Please design the cover round the front half of a delivery robot's base, 1,000 a year. It surrounds power electronics and charging contacts, and is taken off for service by sliding it forward. Heights are from the floor, x and y from the robot's centre, front at −y, mm.

It runs from 40 to 206 high and continues the rear cover's bulging square, 493 across, with the seam at y = 0. The rear cover's lip reaches 2.5 past the seam, 1.7 inside the surface.

- Above: 11.8 bosses at (±114, −216), free from 203 to 206.
- Below: M4 threads there too, in a plate whose underside is at 88.
- Sides: bracket faces at x = ±239, M3 at y = −6.5, height 45.5.
- Contacts, 37 x 6, centred at 109 and 139, end at y = −254 and must stand 2 proud.
- A camera looks up 36° through it at height 194 and needs 75 x 13 clear.
- Castors sweep 57 round (±120, −170).

A large curved cover at 1,000 a year is worth a mould, and the power electronics behind it call for flame-retardant ABS. The wall is 3 mm, and 2.7 round the camera's window.

It slides on from the front, so it is moulded that way too: the sides lean in 3.5 mm from seam to nose, and the camera's window widens outward. The wall round the window leans 36°, square to the view.

Forked tabs replace screws where they can. The upper pair slides round the bosses in 12.4 mm slots; the lower pair slips under the heads of two loosened M4 screws. Only the two M3 side screws come out. Their countersunk holes cross the mould's draw, so they are drilled afterwards in a jig.

At the seam, a 1.4 mm outer half laps over the rear cover's lip.

Collars round the contacts end at y = −251.5, which leaves them 2.5 mm proud. The openings have 0.5 mm of play and flare inward, so that they find the contacts.

The model, in FreeCAD:

```python
"""Front skirt."""

import math
import FreeCAD as App
import Part
from FreeCAD import Vector

WALL = 3
SEAM = 0.4
LAP = 1.4  # outer half of a lapped edge
CLEAR = {2: 2.4, 3: 3.4, 4: 4.5, 5: 5.5, 6: 6.6}  # clearance holes, ISO 273
BASE_ROWS = [(20, 240), (118, 246.5), (230, 238.5)]  # height, half width
BASE_FULL = 3.4  # fullness of the plan: 2 is a circle
BASE_DRAFT = 3.5  # how far each half leans in from the side seam
SKIRT_Z, BAND_Z, COVER_Z = 40, 206, 219
LAP_H = 2.5
RECESS_ROWS = [(180, 248.5, 60), (BAND_Z, 229.5, 65), (232, 221.5, 97)]  # height, distance ahead, half width
RECESS_FLARE = 1.5
RECESS_BLEND = 8
DEPTH_Z, DEPTH_WINDOW = 194, (80, 17)
CONTACT_Z = (109, 139)
CONTACT = (37, 6, 13)
CONTACT_R, COLLAR_Y, COLLAR_W = 1.8, -251.5, 2.1  # the collars' face, and their width round a contact
CONTACT_PLAY = 0.5
SIDE_SCREW_X, SIDE_SCREW_Y, SIDE_SCREW_Z = 242.6, -6.5, 45.5
TAB_X, TAB_Y = 114, 216
TAB_W, TAB_T, TAB_DRAFT, TAB_GAP = 26, 2.5, 0.6, 0.15
POCKET_BOSS_D = 11.8
CASTOR_H = 88
THICK = 3
CHASSIS_Z = CASTOR_H
DECK_Z = 200
DECK_TOP = DECK_Z + THICK
BRACKET_X = 239
RECESS_LEAN = math.degrees(math.atan2(RECESS_ROWS[0][1] - RECESS_ROWS[1][1], RECESS_ROWS[1][0] - RECESS_ROWS[0][0]))
SIDES = (1, -1)


def sin(degrees):
    return math.sin(math.radians(degrees))


def cos(degrees):
    return math.cos(math.radians(degrees))


def tan(degrees):
    return math.tan(math.radians(degrees))


DEPTH_FACE = App.Placement(
    Vector(0, -RECESS_ROWS[0][1] + (DEPTH_Z - RECESS_ROWS[0][0]) * tan(RECESS_LEAN), DEPTH_Z),
    App.Rotation(Vector(1, 0, 0), 90 - RECESS_LEAN),
)


def arc(x, y, r, start, end):
    """Three points of an arc round (x, y)."""
    return [Vector(x + r * cos(a), y + r * sin(a), 0) for a in (start, (start + end) / 2, end)]


def closed_wire(*parts):
    """Arcs (three points) and corners (one point), joined by straight lines."""
    edges = []
    for part, after in zip(parts, parts[1:] + parts[:1]):
        if len(part) == 3:
            edges.append(Part.Arc(*part).toShape())
        edges.append(Part.makeLine(part[-1], after[0]))
    return Part.Wire(edges)


def block(points, way):
    """A polygon extruded along a vector."""
    return Part.Face(Part.makePolygon(points + points[:1])).extrude(way)


def spline(points, start, end):
    """A cubic through points at the parameters 0, 1, 2..., with the given derivatives at its ends."""
    n = len(points) - 1
    # Slopes at the points, for a continuous curvature
    factors, slopes = [0.0], [start]
    for k in range(1, n):
        factors.append(1 / (4 - factors[-1]))
        slopes.append(((points[k + 1] - points[k - 1]) * 3 - slopes[-1]) * factors[k])
    slopes.append(end)
    for k in range(n - 1, 0, -1):
        slopes[k] = slopes[k] - slopes[k + 1] * factors[k]
    poles = [points[0], points[0] + start * (1 / 3)]
    for k in range(1, n):
        poles.append(points[k] * 2 - points[k + 1] + (slopes[k] * 2 + slopes[k + 1]) * (1 / 3))
    poles += [points[n] - end * (1 / 3), points[n]]
    curve = Part.BSplineCurve()
    curve.buildFromPolesMultsKnots(poles, [4] + [1] * (n - 1) + [4], [float(k) for k in range(n + 1)], False, 3)
    return curve.toShape()


def plan_point(angle, half, length, middle, full, inset=0.0, lean=0.0):
    """A point of a bulging square, moved inward by inset."""
    c, s = cos(angle), sin(angle)
    r = (abs(c) ** full + abs(s) ** full) ** (-1 / full)
    u, v = r * c, r * s
    normal = Vector(math.copysign(abs(u) ** (full - 1), u) / half, math.copysign(abs(v) ** (full - 1), v) / length, 0)
    normal.normalize()
    return Vector((half - lean * abs(v)) * u, middle + length * v, 0) - normal * inset


def plan(half, front, rear, middle, full, inset=0.0, lean=0.0):
    """The outline of a shell seen from above: a front and a rear half that meet at y = middle."""
    halves = []
    for start, length, way in ((180, front, -1), (0, rear, 1)):
        points = [plan_point(start + 180 * k / 16, half, length, middle, full, inset, lean) for k in range(17)]
        step = (length - inset) * math.pi / 16
        ends = [Vector(-way * lean / length, way, 0) * step, Vector(-way * lean / length, -way, 0) * step]
        halves.append(spline(points, *ends))
    return Part.Wire(halves)


def prism(outline, *rows):
    """A solid through the rows (z, inset) of an outline, straight from each to the next."""
    return Part.makeLoft([outline(inset).translated(Vector(0, 0, z)) for z, inset in rows], True, True)


def slab(z0, z1, y0=-400, y1=400):
    return Part.makeBox(800, y1 - y0, z1 - z0, Vector(-400, y0, z0))


def base_body(inset=0.0):
    """The barrel of the base, with the depth camera's recess."""
    rows = []
    r = RECESS_BLEND + inset
    turn = math.degrees(math.atan2(1, RECESS_FLARE))
    for z, ahead, half in RECESS_ROWS:
        y, x = inset / cos(RECESS_LEAN) - ahead, half + inset / 2
        centre = x - r * tan(turn / 2)
        row = closed_wire(
            arc(centre, y - r, r, 90 - turn, 90),
            arc(-centre, y - r, r, 90, 90 + turn),
            [Vector(-x - 40 * RECESS_FLARE, y - 40, 0)],
            [Vector(x + 40 * RECESS_FLARE, y - 40, 0)],
        )
        rows.append(row.translated(Vector(0, 0, z + inset / 6)))
    scoop = Part.makeLoft(rows, True, True)
    outlines = [plan(half, half, half, 0, BASE_FULL, inset, BASE_DRAFT).translated(Vector(0, 0, z)) for z, half in BASE_ROWS]
    return Part.makeLoft(outlines, True, False, False, 8).cut(scoop)


def depth_window():
    """Wider toward the outside, so that the mould draws forward."""
    slots = []
    for depth in (-4.5, 1):
        drop = (depth + WALL) * tan(RECESS_LEAN + 1)
        y = (WALL * tan(RECESS_LEAN) - drop) / 2
        r = (DEPTH_WINDOW[1] - WALL * tan(RECESS_LEAN) + drop) / 2
        x = (DEPTH_WINDOW[0] + depth / 2) / 2 - r
        slot = closed_wire(arc(x, y, r, -90, 90), arc(-x, y, r, 90, 270))
        slots.append(slot.translated(Vector(0, 0, depth)))
    return Part.makeLoft(slots, True, True).transformed(DEPTH_FACE.toMatrix())


def skirt_tabs():
    """Forked tabs: the upper ones slide round two bosses of the top cover, the lower ones under their screws' heads."""
    behind, ahead = 36, 8  # from the screw toward the wall, and to the tip
    levels = {DECK_TOP + TAB_GAP + TAB_T / 2: POCKET_BOSS_D + 0.6, CHASSIS_Z - TAB_GAP - TAB_T / 2: CLEAR[4]}
    y0, y1 = -TAB_Y - behind, -TAB_Y + ahead
    thick0, thick1 = TAB_T / 2 + behind * tan(TAB_DRAFT), TAB_T / 2 - ahead * tan(TAB_DRAFT)
    wide0 = TAB_W / 2 + 2
    wide1 = wide0 - (behind + ahead) * tan(4)
    end = TAB_X + TAB_W
    body = base_body(LAP + 0.7)
    tabs = []
    for z, slot in levels.items():
        plate = block(
            [Vector(-end, y0, z - thick0), Vector(-end, y1, z - thick1), Vector(-end, y1, z + thick1), Vector(-end, y0, z + thick0)],
            Vector(2 * end, 0, 0),
        )
        r = slot / 2
        tip = r + ahead * tan(3)
        fork = Part.Face(closed_wire(arc(0, 0, r, 180, 360), [Vector(tip, ahead, 0)], [Vector(-tip, ahead, 0)]))
        fork = fork.extrude(Vector(0, 0, 2 * TAB_T))
        for s in SIDES:
            x = s * TAB_X
            column = block(
                [Vector(x - wide0, y0, 0), Vector(x + wide0, y0, 0), Vector(x + wide1, y1, 0), Vector(x - wide1, y1, 0)],
                Vector(0, 0, COVER_Z),
            )
            tab = plate.common(column).cut(fork.translated(Vector(x, -TAB_Y, z - TAB_T)))
            tabs.append(tab.common(body))
    return tabs


def side_pads():
    """Seats for the skirt brackets, which run out forward into the wall."""
    high, long = 7, 110
    end = BRACKET_X + 10
    root = high / 2 + long * tan(TAB_DRAFT)
    wedge = block(
        [
            Vector(-end, -long, SIDE_SCREW_Z - root),
            Vector(-end, 0, SIDE_SCREW_Z - high / 2),
            Vector(-end, 0, SIDE_SCREW_Z + high / 2),
            Vector(-end, -long, SIDE_SCREW_Z + root),
        ],
        Vector(2 * end, 0, 0),
    )
    body = base_body(LAP + 0.7)
    pads = []
    for s in SIDES:
        place = App.Placement(
            Vector(s * (BRACKET_X + 3.1), SIDE_SCREW_Y + 3.3, SIDE_SCREW_Z),
            App.Rotation(Vector(0, 0, 1), -s * 0.6),
        )
        pad = Part.makeBox(6, long, 2 * high, Vector(-3, -long, -high)).transformed(place.toMatrix())
        pads.append(pad.common(wedge).common(body))
    return pads


def contact_plan(inset=0.0):
    r = CONTACT_R - inset
    x, y = CONTACT[0] / 2 - CONTACT_R, CONTACT[1] / 2 - CONTACT_R
    return closed_wire(arc(x, y, r, 0, 90), arc(-x, y, r, 90, 180), arc(-x, -y, r, 180, 270), arc(x, -y, r, 270, 360))


COLLARS = [App.Placement(Vector(0, COLLAR_Y, z), App.Rotation(Vector(1, 0, 0), 90)) for z in CONTACT_Z]


def contact_ways():
    """They flare inward, so that the skirt finds the contacts as it slides on."""
    way = prism(contact_plan, (-9, -CONTACT_PLAY - 1.6), (-6, -CONTACT_PLAY - 0.15), (0.5, -CONTACT_PLAY))
    return [way.transformed(collar.toMatrix()) for collar in COLLARS]


def front_skirt_moulding():
    skirt = base_body().common(slab(SKIRT_Z, BAND_Z, y1=-SEAM / 2))
    skirt = skirt.cut(base_body(WALL))
    skirt = skirt.cut(base_body(LAP).common(slab(SKIRT_Z - 1, COVER_Z, y0=-LAP_H - SEAM)))  # rebate for the rear skirt
    skirt = skirt.fuse(skirt_tabs() + side_pads()).removeSplitter()
    skirt = skirt.cut(depth_window())
    # Collars round the charging contacts
    rim = prism(contact_plan, (-6.5, -COLLAR_W - 0.2), (0, -COLLAR_W))
    skirt = skirt.fuse([rim.transformed(collar.toMatrix()) for collar in COLLARS]).removeSplitter()
    return skirt.cut(contact_ways())


def side_screw(side):
    return App.Placement(Vector(side * SIDE_SCREW_X, SIDE_SCREW_Y, SIDE_SCREW_Z), App.Rotation(Vector(0, 1, 0), side * 90))


def countersink(d):
    """For an ISO 10642 head whose top lies at z = 0."""
    circles = [Part.Wire(Part.makeCircle(1.12 * d + z, Vector(0, 0, z))) for z in (-0.6 * d, -0.15 * d, 0.3 * d)]
    head = Part.makeLoft(circles, True)
    return head.fuse(Part.makeCylinder(CLEAR[d] / 2, 8, Vector(0, 0, -8)))


skirt = front_skirt_moulding()
for s in SIDES:
    skirt = skirt.cut(countersink(3).transformed(side_screw(s).toMatrix()))

result = skirt.removeSplitter()
Part.show(result)
```
